400 a year: the fixed half of the joint at which a drone's arm folds down by 90°.

Datum: the plane where the halves meet, x outward, z up from the arm's axis.

- **Tube:** carbon, 49.9 mm outside, ending at x = -20 with a 2 mm rim in front. It has a 4 mm cross hole at x = -30 that must fix its rotation.
- **Hinge pin:** 10 mm, at x = 0, z = -41. The moving half's knuckle is 24 mm wide. Its heel reaches 12.5 mm from the pin and must find a stop at 90°.
- **Catch pin:** 8 mm, at x = -8, z = 36.5. A latch 22 mm wide hooks it. Its hook narrows to 16 mm below z = 34.5, to pass between the round corners at the foot of the ears, and reaches down to z = 31.5.
- **Leads:** a 22 mm conduit passes through the middle and bends as the arm folds.

Thrust brings 430 N m, pulling 6.1 kN on the hinge pin, and pulses at up to 80 Hz as the propeller's two blades pass. The latch pulls 2.3 kN. Outdoors.

Tube socket, fork and catch ears must stay in line under a pulsing load, so they are one piece, milled from 7075 for its margin in fatigue.

- **Socket:** 50 mm bore, 62 mm deep, with a 3 mm wall, for bonding. A 4 mm hole in its underside takes a pin into the tube.
- **Fork:** two 9.8 mm cheeks with a 24.4 mm gap. Each takes 3.05 kN at 12.5 mm from its root: 38 N m on a 9.8 × 16 mm section, about 91 MPa.
- **Stop:** the roof of the fork's slot lies 12.5 mm above the pin, where the heel meets it at 90°. Round reliefs clear its corners.
- **Ears:** 6.3 mm each, with 22.4 mm between them. The floor at z = 28.5 leaves 3 mm under the hook.
- **Lead passage:** 40 mm, with a 2 mm chamfer at the mouth so that the conduit doesn't bend over a sharp edge.

CAD program (CadQuery, mm):

```python
"""Inner hinge half."""

import math
import cadquery as cq

LEAD_IN = 0.5
TUBE_D = 50
FERRULE_RIM = 2
LOCATE_AT = 10
LOCATE_D = 4
PIVOT_Z = -41
KNUCKLE_R = 12
KNUCKLE_FLAT = 11.3
HEEL_X = 12.5
FLANGE_R, SLEEVE_R, CABLE_BORE, MOUTH_CHAMFER = 30, 28, 40, 2
INNER_FLANGE = 16
INNER_SOCKET_X = 18
INNER_L = 80
FORK_W, KNUCKLE_W, SIDE_PLAY, RELIEF_R = 44, 24, 0.2, 3.2
FOLD_PIN_D = 10
CATCH_X, CATCH_Z, CATCH_D, EAR_W, EAR_TOP, EAR_FLOOR = -8, 36.5, 8, 35, 44, 28.5
LATCH_W = 22

INNER_LOCATE_X = -INNER_SOCKET_X - FERRULE_RIM - LOCATE_AT

stop_z, slot = PIVOT_Z + HEEL_X, KNUCKLE_W / 2 + SIDE_PLAY

# Flange with the catch ears above and the fork below
fork_h = KNUCKLE_FLAT - PIVOT_Z
ears = cq.Workplane("YZ").center(0, EAR_TOP / 2).rect(EAR_W, EAR_TOP).extrude(-INNER_FLANGE)
fork = cq.Workplane("YZ").center(0, -fork_h / 2).rect(FORK_W, fork_h).extrude(-INNER_FLANGE)
latch_gap = (
    cq.Workplane("YZ")
    .center(0, EAR_TOP)
    .rect(LATCH_W + 2 * SIDE_PLAY, 2 * (EAR_TOP - EAR_FLOOR))
    .extrude(-INNER_FLANGE)
)
half = (
    cq.Workplane("YZ")
    .circle(FLANGE_R)
    .extrude(-INNER_FLANGE)
    .union(ears)
    .union(fork)
    .cut(latch_gap)
)

# Rounds the inside corners for the cutter
half = (
    half.edges("|X")
    .filter(lambda e: 20 < abs(e.Center().z) < FLANGE_R)
    .fillet(RELIEF_R)
)

# Knuckles, parted by the relieved fork slot
flat_x = math.sqrt(KNUCKLE_R**2 - KNUCKLE_FLAT**2)
knuckle = (
    cq.Workplane("XZ")
    .moveTo(0, PIVOT_Z - KNUCKLE_FLAT)
    .lineTo(flat_x, PIVOT_Z - KNUCKLE_FLAT)
    .threePointArc((KNUCKLE_R, PIVOT_Z), (flat_x, PIVOT_Z + KNUCKLE_FLAT))
    .lineTo(0, PIVOT_Z + KNUCKLE_FLAT)
    .close()
    .extrude(FORK_W / 2, both=True)
)
fork_slot = (
    cq.Workplane("YZ", origin=(-INNER_FLANGE, 0, 0))
    .moveTo(-slot, 2 * PIVOT_Z)
    .lineTo(-slot, stop_z)
    .threePointArc((RELIEF_R - slot, stop_z + RELIEF_R), (2 * RELIEF_R - slot, stop_z))
    .lineTo(slot - 2 * RELIEF_R, stop_z)
    .threePointArc((slot - RELIEF_R, stop_z + RELIEF_R), (slot, stop_z))
    .lineTo(slot, 2 * PIVOT_Z)
    .close()
    .extrude(INNER_FLANGE + 2 * KNUCKLE_R)
)
half = half.union(knuckle).cut(fork_slot)

sleeve = (
    cq.Workplane("YZ", origin=(-INNER_FLANGE, 0, 0))
    .circle(SLEEVE_R)
    .extrude(INNER_FLANGE - INNER_L)
)
half = half.union(sleeve)

# Tube socket and cable bore, with their lead-ins
bore = (
    cq.Workplane("XZ")
    .polyline(
        [
            (-INNER_L, 0),
            (-INNER_L, TUBE_D / 2 + LEAD_IN),
            (-INNER_L + LEAD_IN, TUBE_D / 2),
            (-INNER_SOCKET_X, TUBE_D / 2),
            (-INNER_SOCKET_X, CABLE_BORE / 2),
            (-MOUTH_CHAMFER, CABLE_BORE / 2),
            (0, CABLE_BORE / 2 + MOUTH_CHAMFER),
            (0, 0),
        ]
    )
    .close()
    .revolve(360, (0, 0, 0), (1, 0, 0))
)
locate_hole = (
    cq.Workplane("XY").center(INNER_LOCATE_X, 0).circle(LOCATE_D / 2).extrude(-FLANGE_R)
)
fold_pin_hole = (
    cq.Workplane("XZ").center(0, PIVOT_Z).circle(FOLD_PIN_D / 2).extrude(FORK_W, both=True)
)
catch_hole = (
    cq.Workplane("XZ").center(CATCH_X, CATCH_Z).circle(CATCH_D / 2).extrude(EAR_W, both=True)
)

result = half.cut(bore).cut(locate_hole).cut(fold_pin_hole).cut(catch_hole)
```
